Design the sheet for the core of a permanent-magnet rotor with eight poles.

- Shaft seat 22.05 mm, pressed.
- Magnets are bonded outside, eight to a row, in two rows. Their inner face has a radius of 18.83 mm; each spans 41.6 degrees and is 14.7 mm long. They must sit evenly round the core without a fixture.
- Each row has its own half core, 15 mm long. One is turned by 7.5 degrees against the other when pressed on, so the press must be able to hold each at its angle.
- End rings lie against the core, with 3 mm holes at a 16 mm radius, every 30 degrees.
- 3000 rpm, 3.8 N m, up to 110 C.
- Two half cores a motor; 1.2 million sheets a year.

Thirty sheets of 0.5 mm electrical steel make a half core. The progressive die interlocks them as it blanks, so the press handles a block, and its bore is then reamed to 22 mm for 0.05 mm of grip on the shaft.

- The outside is 37.6 mm, which leaves 0.03 mm for glue under the magnets.
- Eight ribs, 1 mm wide and 0.6 mm high, stand in the gaps between the magnets and space them. They are lower than the magnets' 1 mm edges, so they don't reach the band round the rotor.
- Eight 3 mm holes at a 15 mm radius take the pins that hold each half core at its angle in the press.
- Four interlocks lie at a 16 mm radius, a quarter turn apart, so the end sheet's pegs drop into holes of the end ring and the ring seats flat.

CAD program (FreeCAD, mm):

```python
"""Rotor lamination. Ribs on its rim space the magnets; the holes take the pins that clock each half core in the press."""

import math
import FreeCAD as App
import Part
from FreeCAD import Vector

sheet_t = 0.5
mouth_r = 0.25
lock_d = 1.5
lock_h = 0.3
poles = 8
core_d = 37.6
core_bore = 22
core_rib_w, core_rib_h, core_hole_d, core_hole_r = 1, 0.6, 3, 15
ring_hole_r = 16
half_pole = 180 / poles


def polar(r, angle):
    return r * math.cos(math.radians(angle)), r * math.sin(math.radians(angle))


def quarters(x, y):
    return [(x, y), (-y, x), (-x, -y), (y, -x)]


rotor_lock_spots = quarters(*polar(ring_hole_r, half_pole))


def interlocked(sheet, spots):
    """A sheet with a peg above and a pit below at each spot."""
    pegs = [Part.makeCylinder(lock_d / 2, lock_h, Vector(x, y, sheet_t)) for x, y in spots]
    pits = [Part.makeCylinder(lock_d / 2, lock_h, Vector(x, y, 0)) for x, y in spots]
    return sheet.multiFuse(pegs).removeSplitter().cut(pits)


axis = Vector(0, 0, 1)
angles = [i * 360 / poles for i in range(poles)]

# The disc is turned so that its seam lies inside a rib
disc = Part.makeCylinder(core_d / 2, sheet_t).rotated(Vector(), axis, half_pole)

rib = Part.makeBox(2 * core_rib_h, core_rib_w, sheet_t,
                   Vector(core_d / 2 - core_rib_h, -core_rib_w / 2, 0))
outer_edges = [e for e in rib.Edges
               if e.BoundBox.ZLength > sheet_t / 2 and e.CenterOfMass.x > core_d / 2]
rib = rib.makeFillet(mouth_r, outer_edges)
ribs = [rib.rotated(Vector(), axis, half_pole + a) for a in angles]

holes = [Part.makeCylinder(core_bore / 2, sheet_t)]
for a in angles:
    holes.append(Part.makeCylinder(core_hole_d / 2, sheet_t, Vector(*polar(core_hole_r, a), 0)))

part = disc.multiFuse(ribs).removeSplitter().cut(holes)

result = interlocked(part, rotor_lock_spots)
Part.show(result)
```
